Design the slow intermediate shaft of a robot wrist's spur gearbox. It takes torque from a large wheel and passes it to the output wheel through a pinion.

Heights are from the motor's mounting face:

- Two taper roller bearings, 25 × 47 × 15 mm, with inner rings at 6–21 and 89–104 mm.
- The large wheel, at 67–88 mm, with a 40 mm bore and a keyway for an 8 × 7 × 18 key.
- The output wheel, at 23–65 mm: 70 teeth, module 4, pressure angle 25°, shift −0.3, thinned by 0.05 mm, axis 168 mm away. Play in the mesh is to be 0.1 mm.

The shaft carries 365 N m steadily and 900 N m at its peak, reversing, in oil. The torque must hold without relying on the key. Each robot has two such shafts, and we build 1,500 robots a year.

The centre distance gives a pinion of 14 teeth with a shift of +0.3. Its root circle is only 48.4 mm. A loose pinion on a 40 mm seat would have 4.2 mm of metal under its teeth, less a keyway, so I cut the teeth on the shaft itself.

The material is 16MnCr5: turned, keyed, hobbed, case-hardened, then ground on the seats. Both neighbours of the teeth are thinner than the root circle, so the hob runs out freely.

The teeth are 46 mm long, 2 mm past the output wheel at each end. Their end faces serve as shoulders, one for a bearing and one for the large wheel.

The wheel's seat is 40.08 mm, a shrink fit worth roughly 1,400 N m, so the key is only a second safeguard. At 900 N m the seat sees 72 MPa of shear. The journals are 25.016 mm, a light press in the bearings. They carry no torque, and bending gives them about 45 MPa in steady work.

The part in build123d (millimetres):

```python
"""Second shaft."""

import math
from collections import namedtuple
from build123d import *
from build123d.topology import SkipClean

STOCK = 3  # on the faces of castings that are machined
CUTTER_BODY = 30  # a cutter clears so much more above the stock
LEAD = 1  # lead-in chamfer of seats and spigots
SHRINK = 0.002  # interference of a gear's shrink fit, for each mm of its diameter
SEATED = 0.016
DRILL_POINT = 118
Bearing = namedtuple("Bearing", "bore od wide cup")  # taper roller bearings, ISO 355
GEAR_BEARING = Bearing(25, 47, 15, 11.5)  # 32005
Gear = namedtuple("Gear", "module teeth shift z0 z1 pressure backlash", defaults=(20, 0.05))  # z is measured from the motor's seat
FIRST_PINION = Gear(2.5, 14, 0.3, 43, 89)
SECOND_PINION = Gear(4, 14, 0.3, 21, 67, 25)
JOURNALS = (21, 89)  # the shoulders of both shafts
FIRST_SEAT, SECOND_SEAT = 28, 40
KEY = (8, 7, 18, 4)  # DIN 6885 A: width, height, length, depth in the shaft
WAYS = {"+X": (1, 0, 0), "-X": (-1, 0, 0), "+Y": (0, 1, 0), "-Y": (0, -1, 0), "+Z": (0, 0, 1), "-Z": (0, 0, -1)}
ACROSS = {"X": Plane.YZ, "Y": Plane.XZ, "Z": Plane.XY}
CUT = Mode.SUBTRACT
HOME = Location()


def at(x=0, y=0, z=0, up="+Z", turn=0):
    """A place whose z points the way named."""
    return Plane((x, y, z), (0, 1, 0) if up[1] == "X" else (1, 0, 0), WAYS[up]).location * Rot(0, 0, turn)


def polar(r, angle, centre=(0, 0)):
    return centre[0] + r * math.cos(math.radians(angle)), centre[1] + r * math.sin(math.radians(angle))


def corners(w, h, x=0, y=0):
    return [(x + i * w / 2, y + j * h / 2) for i, j in ((-1, -1), (1, -1), (1, 1), (-1, 1))]


def cornered(points):
    """The edges of a polygon. A third number rounds that corner, or chamfers it if it is negative."""
    points = [p for p, following in zip(points, [*points[1:], points[0]]) if p[:2] != following[:2]]
    edges, ends = [], []
    for before, point, after in zip([points[-1], *points], points, [*points[1:], points[0]]):
        p, size = Vector(*point[:2]), point[2] if len(point) > 2 else 0
        a, b = (Vector(*before[:2]) - p).normalized(), (Vector(*after[:2]) - p).normalized()
        half = math.acos(max(-1, min(1, a.dot(b)))) / 2
        back = size / math.tan(half) if size > 0 else -size
        ends.append((p + a * back, p + (a + b).normalized() * (size / math.sin(half) - size) if size > 0 else None, p + b * back))
    for (start, middle, end), following in zip(ends, [*ends[1:], ends[0]]):
        if middle is not None:
            edges.append(Edge.make_three_point_arc(start, middle, end))
        elif (end - start).length > 1e-6:
            edges.append(Edge.make_line(start, end))
        if (following[0] - end).length > 1e-6:
            edges.append(Edge.make_line(end, following[0]))
    return edges


def outline(points):
    return Face(Wire(cornered(points)))


def oblong(w, h, r=0, x=0, y=0):
    return outline([(*p, r) for p in corners(w, h, x, y)])


def disc(d, x=0, y=0):
    return Face(Wire.make_circle(d / 2, Plane((x, y, 0))))


def laid(face, axis, level):
    """An outline laid across an axis. Its coordinates are (y, z) across X, (x, z) across Y and (x, y) across Z."""
    return face.moved(Pos(Vector(WAYS["+" + axis]) * level) * ACROSS[axis].location)


def slab(face, axis, a, b, mode=Mode.ADD, places=(HOME,)):
    """Extrudes an outline along an axis, from a to b."""
    extrude([laid(face, axis, a).moved(place) for place in places], b - a, dir=places[0].z_axis.direction if axis == "Z" else WAYS["+" + axis], mode=mode, clean=False)


def spun(profile, place=HOME, mode=Mode.ADD):
    """Revolves a profile of (radius, height) about the z axis of a place."""
    revolve(outline(profile).moved(place * Plane.XZ.location), place.z_axis, mode=mode, clean=False)


def tube_of(od, bore, a, b):
    return [(bore / 2, a), (od / 2, a), (od / 2, b), (bore / 2, b)]


Seat = namedtuple("Seat", "place d depth inner lead above", defaults=(0, None, 0, STOCK + 1))  # a round face, recess or bore; inner: the hole that is there already
Flat = namedtuple("Flat", "place w h cutter above open_middle", defaults=(20, STOCK + 1, False))  # a flat, with the cutter's radius in its corners
Groove = namedtuple("Groove", "place od wide depth")  # for an O-ring in a face
Rim = namedtuple("Rim", "place outline wide")  # a joint face along the edge of an outline


def tap_drill(holes):
    """Diameter and depth of the drilled hole."""
    if holes.pitch:
        return round(holes.d - holes.pitch + 0.001, 1), holes.depth + math.ceil(2 * holes.pitch)
    return (holes.d - 0.2, holes.depth + 0.5) if holes.reamed else (holes.d, holes.depth)


def point_length(d, twist=False):
    return d / 2 / math.tan(math.radians(DRILL_POINT / 2)) if twist or d <= 25 else 0  # the mill's larger drills are flat


def machined(features):
    """Cuts seats, flats, grooves, rims and holes out of the part that is being built."""
    for f in features:
        if isinstance(f, Flat):
            slab(oblong(f.w, f.h, f.cutter / 2), "Z", 0, f.above + CUTTER_BODY, CUT, [f.place])
        elif isinstance(f, Groove):
            spun(tube_of(f.od, f.od - 2 * f.wide, -f.depth, 1), f.place, CUT)
        elif isinstance(f, Rim):
            slab(Face(f.outline.outer_wire().offset_2d(6)), "Z", 0, STOCK + 1, CUT, [f.place])
        elif isinstance(f, Seat):
            r = f.d / 2
            mouth = [(r, -f.lead), (r + f.lead, 0), (0, 0)] if f.lead else [(r, f.above + CUTTER_BODY), (0, f.above + CUTTER_BODY)]
            spun([(0, -f.depth), (r, -f.depth), *mouth], f.place, CUT)
        else:
            core, deep = tap_drill(f)
            tip = [(0, -deep - point_length(core, f.twist)), (core / 2, -deep), *([(core / 2, -f.depth), (f.d / 2, -f.depth)] if core < f.d else [])]
            top = [(f.d / 2, 0), (f.sunk / 2, 0), (f.sunk / 2, f.above)] if f.sunk else [(f.d / 2, f.above)]
            tool = Solid.revolve(outline([*tip, *top, (0, f.above)]).moved(Plane.XZ.location), 360, Axis.Z)
            with Locations(*[f.place * Pos(x, y) for x, y in f.points]):
                add(tool, mode=CUT, clean=False)


def tip_radius(gear):
    return gear.module * (gear.teeth / 2 + 1 + gear.shift)


def root_radius(gear):
    return gear.module * (gear.teeth / 2 - 1.25 + gear.shift)


def toothed(gear):
    """Adds a ring of involute teeth to the piece that is being built; a tooth lies on +x."""
    m, z, pressure = gear.module, gear.teeth, math.radians(gear.pressure)
    base, root, tip = m * z / 2 * math.cos(pressure), root_radius(gear), tip_radius(gear)
    involute = lambda a: math.tan(a) - a
    thick = (m * (math.pi / 2 + 2 * gear.shift * math.tan(pressure)) - gear.backlash) / (m * z) + involute(pressure)
    half = lambda r: math.degrees(thick - involute(math.acos(min(1, base / r))))
    low, edges = max(base, root), []
    radii = [low + (tip - low) * (k / 4) ** 1.5 for k in range(5)]
    for middle in (360 * k / z for k in range(z)):
        up, down = ([polar(r, middle + side * half(r)) for r in radii[::-side]] for side in (-1, 1))
        feet = [polar(root, a) for a in (middle - half(low), middle + half(low), middle + 360 / z - half(low))]
        edges += [Edge.make_line(feet[0], up[0])] if low > root else []
        edges += [Edge.make_spline(up), Edge.make_three_point_arc(up[-1], polar(tip, middle), down[0]), Edge.make_spline(down)]
        edges += [Edge.make_line(down[-1], feet[1])] if low > root else []
        edges += [Edge.make_three_point_arc(feet[1], polar(root, middle + 180 / z), feet[2])]
    slab(Face(Wire(edges), [disc(2 * root - 1).outer_wire()]), "Z", gear.z0, gear.z1)


def shrunk(bore):
    """The shaft for a shrink fit."""
    return round(bore * (1 + SHRINK), 2)


def stepped(*steps, lead=LEAD / 2, teeth=None):
    """The profile of a round piece from its outside steps (diameter, from z, to z), then its bores on the way back. Outer corners get a lead-in."""
    points = [(d / 2, z) for d, *ends in steps for z in ends]
    points = [p for p, following in zip(points, [*points[1:], None]) if p != following]
    turn = lambda a, b, c: (b[0] - a[0]) * (c[1] - b[1]) - (b[1] - a[1]) * (c[0] - b[0])
    return [(*b, -lead) if b[0] and turn(a, b, c) > 0 and not (teeth and b[0] == tip(teeth)[0] / 2) else b for a, b, c in zip([points[-1], *points], points, [*points[1:], points[0]])]


def tip(gear):
    return round(2 * tip_radius(gear), 1), gear.z0, gear.z1


JOURNAL_D = GEAR_BEARING.bore + SEATED
SHAFT_ENDS = (JOURNALS[0] - GEAR_BEARING.wide + 1, JOURNALS[1] + GEAR_BEARING.wide - 1)
SECOND_SHAFT_PROFILE = stepped((JOURNAL_D, SHAFT_ENDS[0], JOURNALS[0]), tip(SECOND_PINION), (shrunk(SECOND_SEAT), SECOND_PINION.z1, JOURNALS[1]),
                               (JOURNAL_D, JOURNALS[1], SHAFT_ENDS[1]), (0, *SHAFT_ENDS[::-1]), teeth=SECOND_PINION)
KEY_Z = [(JOURNALS[0] + FIRST_PINION.z0) / 2, (SECOND_PINION.z1 + JOURNALS[1]) / 2]
KEYWAYS = [Flat(at(seat / 2 - KEY[3], 0, z, "+X"), KEY[0], KEY[2], KEY[0], KEY[3] + 1) for seat, z in zip((FIRST_SEAT, SECOND_SEAT), KEY_Z)]
KEY_ROOM = KEY[1] - KEY[3] + 0.3  # depth of the keyway in a hub
profile = SECOND_SHAFT_PROFILE
gear = SECOND_PINION
features = KEYWAYS[1:]
keyed_bore = 0

with BuildPart() as piece, SkipClean():
    spun([(root_radius(gear) - 0.5, *rest) if r == tip(gear)[0] / 2 else (r, *rest) for r, *rest in profile])
    machined(features)
    if keyed_bore:
        slab(oblong(keyed_bore / 2 + KEY_ROOM, KEY[0], 0, (keyed_bore / 2 + KEY_ROOM) / 2), "Z", gear.z0 - 5, gear.z1 + 5, CUT)
    toothed(gear)

result = piece.part
```
